Two racks in an air actuator turn this shaft a quarter turn; it drives a valve below and a position indicator above. Heights are from the housing's underside.

- Racks: module 1.5, 20°, 30 mm wide, centred at 43, pitch lines 13.5 mm either side of the axis.
- Housing: 35 mm bore from 0, with a 1.5 mm O-ring and a 4 x 1.5 guide band; 16 mm bush at 76.3 to 84.3; 16 mm bore with a 1.5 mm O-ring up to the top face at 88.
- Stop cam at 66 to 75: 20.5 mm bore with four flats 16.5 apart.
- On the top face: a 1 mm washer under a clip for a 12 mm groove.
- Valve: 13.9 mm square reaching 17.6; its spigot reaches 2.5.
- Top end: 20 mm above the face, 4 x 4 slot parallel to the valve's square, M6 thread, flats 12 apart.
- Enters from below.
- 67 N m; 7.1 kN sideways from the cam.
- 5,000 a year.

Grooves aside, every diameter shrinks upward, so the shaft can enter from below: a 34.7 mm collar, 30 mm over the teeth, a 23 mm neck, the cam's seat, then a 15.95 mm journal. All are turned in one chucking from 42CrMo4 bar, which keeps the bearings in line with the teeth.

The pitch lines fix 18 teeth. They are hobbed, and the 23 mm neck lies just under their 23.25 mm root. It runs 15 mm between collar and teeth, so the hob can run out. Between teeth and cam it sees 16 × 67,000 / (π × 23³) = 28 MPa in torsion.

The foot starts at 3 mm, clear of the valve's spigot. Its broached 14 mm square is 15 mm deep and ends at 18, just above the valve's square; a 14.2 mm pilot hole goes 3 mm deeper. Where the socket enters the neck, the wall at its corners is only 1.6 mm. Electroless nickel protects the surface.

CAD program (build123d, mm):

```python
"""Pinion."""

from math import acos, cos, pi, radians, sin, tan
from build123d import *

G18, G14 = 9.73, 13.16
THREADS = {3: (0.5, 2.5), 4: (0.7, 3.3), 5: (0.8, 4.2), 6: (1, 5), G18: (0.907, 8.8), G14: (1.337, 11.8), 20: (1.5, 18.5)}
RUN_OUT = 2.5
GLAND = 2.5
GLAND_W = 2
BAND_T, BAND_W = 1.5, 4  # split guide rings
LEAD_IN = 0.6
PLAY, SLIP, GUIDED = 0.05, 0.1, 0.3  # off a shaft that runs, a square that slips in, a land beside a guide ring
F05_SPIGOT = 35
F05_SQUARE = 14
BODY_H = 88
BORE_Z = 43
CAM_Z = 66
CAM_T = 9
CAM_SEAT = 20.5
CAM_SQUARE = 16.5
WASHER_T = 1
POCKET_Z, JOURNAL_D = CAM_Z + CAM_T + WASHER_T + GUIDED, 16
JOURNAL_L = 8
MODULE = 1.5
TEETH = 18
BACKLASH = 0.1
FACE_W = 30
PITCH_R = MODULE * TEETH / 2
PINION_FOOT, PINION_TOP, PINION_NECK, COLLAR_TOP = 3, BODY_H + 20, 23, 13  # the shaft stands 20 high, VDI/VDE 3845
SLOT, FLATS, FLATS_L, TOP_THREAD = 4, 12, 10, 12  # slot 4 x 4 parallel to the valve's square, and M6: VDI/VDE 3845
SOCKET_L, SOCKET_PILOT = 15, (14.2, 18)
PINION_GROOVES = [(F05_SPIGOT - GLAND, 4.5, GLAND_W), (F05_SPIGOT - 2 * BAND_T, 7.5, BAND_W),
                  (JOURNAL_D - GLAND, POCKET_Z + JOURNAL_L + 1.2, GLAND_W), (12, BODY_H + WASHER_T, 1.35)]  # root, start, width
BASE_FACE = Plane((0, 0, 0), (1, 0, 0), (0, 0, -1))
DOWN = (Align.CENTER, Align.CENTER, Align.MAX)
CUT = Mode.SUBTRACT


def bore(d, depth):
    Cylinder(d / 2, depth, align=DOWN, mode=CUT)


def tapped(d, depth):
    pitch, core = THREADS[d]
    bore(d, depth)
    bore(core, depth + RUN_OUT * pitch)


def turned(outline, grooves=()):
    """A round piece along Z from (diameter, z) points, less grooves (root, start, width)."""
    with BuildPart() as p:
        with BuildSketch(Plane.XZ):
            Polygon((0, outline[0][1]), *[(d / 2, z) for d, z in outline], (0, outline[-1][1]), align=None)
            for root, z, width in grooves:
                with Locations((root / 2, z)):
                    Rectangle(root, width, align=Align.MIN, mode=CUT)
        revolve(axis=Axis.Z)
    return p.part


def flats(across, z, length, count=2):
    with Locations((0, 0, z)), PolarLocations(across / 2, count):
        Box(10, 30, length, align=(Align.MIN, Align.CENTER, Align.MIN), mode=CUT)


def gear(module, teeth, backlash, grow=0):
    """Involute outline, 20 degrees, with a tooth on +X; grow moves tips and roots outward."""
    pitch_r = module * teeth / 2
    base, root, tip = pitch_r * cos(radians(20)), pitch_r - 1.25 * module + grow, pitch_r + module + grow
    start = base if base > root + SLIP else root
    involute = lambda r: tan(acos(min(base / r, 1))) - acos(min(base / r, 1))

    def point(r, tooth, side):
        a = 2 * pi * tooth / teeth + side * ((pi * module / 2 - backlash) / (2 * pitch_r) + involute(pitch_r) - involute(r))
        return r * cos(a), r * sin(a)

    with BuildSketch() as s:
        with BuildLine():
            for k in range(teeth):
                for side in (-1, 1):
                    if start > root:
                        Line(point(root, k, side), point(start, k, side))
                    ThreePointArc([point(r, k, side) for r in (start, pitch_r, tip)])
                RadiusArc(point(tip, k, 1), point(tip, k, -1), tip)
                RadiusArc(point(root, k + 1, -1), point(root, k, 1), root)
        make_face()
    return s.sketch


def pinion_outline():
    collar, tip, journal, teeth_top = F05_SPIGOT - GUIDED, 2 * (PITCH_R + MODULE), JOURNAL_D - GUIDED, BORE_Z + FACE_W / 2
    return [(collar, PINION_FOOT), (collar, COLLAR_TOP - 1), (collar - 2, COLLAR_TOP), (tip, COLLAR_TOP), (tip, teeth_top), (PINION_NECK, teeth_top),
            (PINION_NECK, CAM_Z), (CAM_SEAT - SLIP, CAM_Z), (CAM_SEAT - SLIP, CAM_Z + CAM_T), (JOURNAL_D - PLAY, CAM_Z + CAM_T),
            (JOURNAL_D - PLAY, POCKET_Z + JOURNAL_L), (journal, POCKET_Z + JOURNAL_L + LEAD_IN), (journal, PINION_TOP - 0.5), (journal - 1, PINION_TOP)]


with BuildPart() as p:
    add(turned(pinion_outline(), PINION_GROOVES + [(PINION_NECK, COLLAR_TOP, CAM_Z - COLLAR_TOP)]))
    with BuildSketch(Plane.XY.offset(BORE_Z)):
        add(gear(MODULE, TEETH, BACKLASH))
    extrude(amount=FACE_W / 2, both=True)
    flats(CAM_SQUARE - SLIP, CAM_Z, CAM_T, 4)
    flats(FLATS, PINION_TOP - FLATS_L, FLATS_L)
    with Locations((0, 0, PINION_TOP)):
        Box(SLOT, JOURNAL_D, SLOT, align=DOWN, mode=CUT)
        tapped(6, TOP_THREAD)
    with Locations(BASE_FACE.offset(-PINION_FOOT)):  # ISO 5211 square of 14
        bore(*SOCKET_PILOT)
        Box(F05_SQUARE, F05_SQUARE, SOCKET_L, align=DOWN, mode=CUT)

result = p.part
```
